- Lower half of an exoskeleton's upper arm, adjustable in length. Two a year.
- Datum: shoulder axis at the 275 mm setting; y up, z outward.
- Bar from the shoulder: 20 wide, z = 1 to 9, ends at y = −190. The part moves 10 mm up and 50 mm down it. The bar has a 4.4 mm slot, y = −88 to −152, and side holes at z = 5.5.
- Index plunger: M10 × 1, from +x at y = −130, z = 5.5.
- Elbow: Ø10 fixed shaft at y = −275; forearm turns above z = 1; its end is rounded to a radius of 23.5, and its front corner comes up to y = −235 at full flexion. Its Ø4 dowel, 18.5 mm out, reaches z = −4 and must stop at −150° and −30°; 11 Nm.
- Sheath stop: M4 screws from behind at (4.6, −222.4) and (−0.6, −209.5), 1400 N.
- Cover: 43 wide inside, M4 at y = −88 and −246, z = −3.5.
- Arm cuff behind: M4 at y = −165 and −194.
- Tool: 24.5 N, up to 314 mm beyond the elbow's axis.

The part must guide a bar closely and also be the elbow's fixed cheek. I mill both from one piece of 6061-T6, so no joint lies between them.

- The channel has 0.05 mm of play on each side and is closed by a screwed lid. At the longest setting 58 mm of bar stays inside. The play then allows 0.1 / 58 × 480 mm, under 1 mm, at the hand.
- A Ø4 pin pressed in at y = −100 runs in the bar's slot and stops the travel at both ends.
- A boss beside the channel gives the plunger 11 mm of thread.
- The elbow cheek is 7 mm thick. A blind arc groove, 4.5 mm deep, stops the dowel, which meets it with 11 / 0.0185 = 595 N. Being blind, it is closed toward the wearer.
- Lugs 42.6 mm wide reach the cover's walls at both ends; between them the body narrows to 32 mm.
- Three windows, 15 mm wide, save mass.

CAD program (CadQuery, mm):

```python
"""Slider. The lower half of the upper arm: a channel for the bar, running out in the elbow's fixed cheek"""

from math import atan2, cos, degrees, hypot, radians, sin
import cadquery as cq

PITCH = {2.5: 0.45, 3: 0.5, 4: 0.7, 5: 0.8, 6: 1, 8: 1.25, 10: 1.5}
CLEAR = {2.5: 2.9, 3: 3.4, 4: 4.5, 5: 5.5, 6: 6.6}
SINK = 2.24  # head of an ISO 10642 screw, in diameters
LEAD_IN, PRESS = 0.4, 0.02  # chamfer on bores, spigots and shaft ends; what a press fit is tight by
ELBOW_RANGE = (0, 120)
UPPER_ARM = 275
STOP_GROOVE = 4.5  # depth of the blind groove that stops the elbow
ELBOW_PULLEY = dict(bore=10, pitch=48, rim=50.5, spigot=27, seat=15, disc=(15, 22), rope=18.5, bolt_r=18.5, bolts=(30, 150, 270), pin=4, pin_r=18.5, pin_angle=-150, nipple=-270)
ROPE_RISE, ROPE_FREE = (10, 22), (41, 42)  # shoulder, elbow: the rope's slant, and its free length to the sheath stop
STOP_HOLES = (5, 19)
LINK_Z = (1, 9)
LINK_W = 20
INDEX_Y = -130
INDEX_Z = 5.5
SLIDER_TOP = -82
SLIDER_W = 32
SLIDER_WEB = 7
SLIDE_PLAY = 0.05
CHANNEL_END = -200.5
LUG_W = 42.6
END_R = 23.5
SLIDE_PIN_Y = -100
SLIDER_WINDOWS = [(-108, -157), (-172, -187), (-233, -258)]
SLIDER_WINDOW_W = 15
TOP_LUG = -94
LOW_LUG = -238
BOSS_L, BOSS_TOP, PLUNGER_D = 18, 12, 10  # M10 x 1 index plunger
LID_END = -190
LID_SCREWS = [(x, y) for x in (13, -13) for y in (-90, -146, -184)]
COVER_SCREWS, COVER_SCREW_Z = (-88, -246), -3.5
COVER_SKIRT = -251
CUFF_SCREWS = (-165, -194)


def block(x0, x1, y0, y1, z0, z1):
    center = ((x0 + x1) / 2, (y0 + y1) / 2, (z0 + z1) / 2)
    return cq.Workplane(origin=center).box(abs(x1 - x0), abs(y1 - y0), abs(z1 - z0))


def polar(radius, angle):
    return radius * cos(radians(angle)), radius * sin(radians(angle))


def stop_slot(plane, radius, start, sweep, pin):
    """An arc slot, 0.3 wider than its pin, that stops the pin at both ends."""
    ease = degrees(0.12 / radius)
    a0, a1 = start + ease, start + sweep - ease
    middle = (a0 + a1) / 2
    w = (pin + 0.3) / 2
    tip_r, tip_angle = hypot(radius, w), degrees(atan2(w, radius))
    return (
        plane.moveTo(*polar(radius - w, a0))
        .threePointArc(polar(radius - w, middle), polar(radius - w, a1))
        .threePointArc(polar(tip_r, a1 + tip_angle), polar(radius + w, a1))
        .threePointArc(polar(radius + w, middle), polar(radius + w, a0))
        .threePointArc(polar(tip_r, a0 - tip_angle), polar(radius - w, a0))
        .close()
    )


ELBOW_STOP = (
    cq.Location((0, -UPPER_ARM, 0))
    * cq.Location((0, 0, 0), (0, 0, 1), 90 + ROPE_RISE[1])
    * cq.Location((ROPE_FREE[1], -ELBOW_PULLEY["pitch"] / 2, 0))
)
ELBOW_STOP_HOLES = [(ELBOW_STOP * cq.Location((x, 0, 0))).toTuple()[0][:2] for x in STOP_HOLES]


def upright_slot(y0, y1, width):
    plane, length = cq.Workplane(origin=(0, (y0 + y1) / 2, 0)), abs(y1 - y0)
    return plane.slot2D(length, width, 90) if length > width else plane.circle(width / 2)


CHANNEL_X, CHANNEL_FLOOR, LID_Z = LINK_W / 2 + SLIDE_PLAY, LINK_Z[0] - SLIDE_PLAY, LINK_Z[1] + SLIDE_PLAY
BOSS_Y = (INDEX_Y + BOSS_L / 2, INDEX_Y - BOSS_L / 2)
SIDE_SCREWS = [(y, COVER_SCREW_Z) for y in COVER_SCREWS]
SIDE_THREAD, LID_THREAD = 7.5, 6


def slider_blank():
    """Lugs at both ends and the plunger's boss reach out to the cover's walls."""
    w, lug = SLIDER_W / 2, LUG_W / 2
    height = SLIDER_WEB + BOSS_TOP
    points = [
        (lug, SLIDER_TOP), (-lug, SLIDER_TOP), (-lug, TOP_LUG), (-w, TOP_LUG),
        (-w, LOW_LUG), (-lug, LOW_LUG), (-lug, -UPPER_ARM), (lug, -UPPER_ARM),
        (lug, LOW_LUG), (w, LOW_LUG), (w, BOSS_Y[1]), (lug, BOSS_Y[1]),
        (lug, BOSS_Y[0]), (w, BOSS_Y[0]), (w, TOP_LUG), (lug, TOP_LUG),
    ]
    end = cq.Workplane(origin=(0, -UPPER_ARM, -SLIDER_WEB)).circle(END_R).extrude(height)

    def rounded(edge):
        c = edge.Center()
        return abs(abs(c.x) - w) < 0.01 or (abs(abs(c.x) - lug) < 0.01 and c.y < COVER_SKIRT)

    return (
        cq.Workplane(origin=(0, 0, -SLIDER_WEB))
        .polyline(points).close().extrude(height)
        .union(end)
        .edges("|Z").filter(rounded).fillet(4.5)
    )


def elbow_slot():
    pulley = ELBOW_PULLEY
    plane = cq.Workplane(origin=(0, -UPPER_ARM, 0))
    return stop_slot(plane, pulley["pin_r"], pulley["pin_angle"] + ELBOW_RANGE[0], ELBOW_RANGE[1] - ELBOW_RANGE[0], pulley["pin"])


slider = slider_blank()
for y0, y1, z in (
    (SLIDER_TOP, BOSS_Y[0], LID_Z),
    (BOSS_Y[1], LID_END, LID_Z),
    (LID_END, CHANNEL_END, CHANNEL_FLOOR),
    (CHANNEL_END, -2 * UPPER_ARM, 0),
):
    slider = slider.cut(block(-LUG_W, LUG_W, y0, y1, z, BOSS_TOP))
slider = slider.cut(block(-LUG_W, 0, *BOSS_Y, LID_Z, BOSS_TOP))
slider = slider.cut(block(-CHANNEL_X, CHANNEL_X, SLIDER_TOP, CHANNEL_END, CHANNEL_FLOOR, BOSS_TOP))
for window in SLIDER_WINDOWS:
    slider = slider.cut(upright_slot(*window, SLIDER_WINDOW_W).extrude(BOSS_TOP, both=True))
slider = slider.cut(elbow_slot().extrude(-STOP_GROOVE))

# Through holes, drilled from the underside, where y is reversed
underside = cq.Workplane(cq.Plane((0, 0, -SLIDER_WEB), (1, 0, 0), (0, 0, -1)))
slider = (
    slider.copyWorkplane(underside)
    .pushPoints([(0, UPPER_ARM)])
    .cskHole(ELBOW_PULLEY["bore"], ELBOW_PULLEY["bore"] + 2 * LEAD_IN, 90)
    .pushPoints([(0, -SLIDE_PIN_Y)])
    .hole(4 - PRESS)
    .pushPoints([(0, -y) for y in CUFF_SCREWS])
    .hole(4)
    .pushPoints([(x, -y) for x, y in ELBOW_STOP_HOLES])
    .cskHole(CLEAR[4], 4 * SINK, 90)
)

# Blind threads, drilled three pitches deeper
slider = (
    slider.copyWorkplane(cq.Workplane(origin=(0, 0, LID_Z)))
    .pushPoints(LID_SCREWS)
    .hole(3, LID_THREAD)
    .pushPoints(LID_SCREWS)
    .hole(3 - PITCH[3], LID_THREAD + 3 * PITCH[3])
)
slider = (
    slider.copyWorkplane(cq.Workplane("YZ", origin=(LUG_W / 2, 0, 0)))
    .pushPoints([(INDEX_Y, INDEX_Z)])
    .hole(PLUNGER_D, LUG_W / 2 - CHANNEL_X)
)
side_threads = (
    cq.Workplane("YZ", origin=(LUG_W / 2, 0, 0))
    .pushPoints(SIDE_SCREWS)
    .circle(4 / 2)
    .extrude(-SIDE_THREAD)
    .pushPoints(SIDE_SCREWS)
    .circle((4 - PITCH[4]) / 2)
    .extrude(-SIDE_THREAD - 3 * PITCH[4])
)
slider = slider.cut(side_threads).cut(side_threads.mirror("YZ"))

result = slider
```
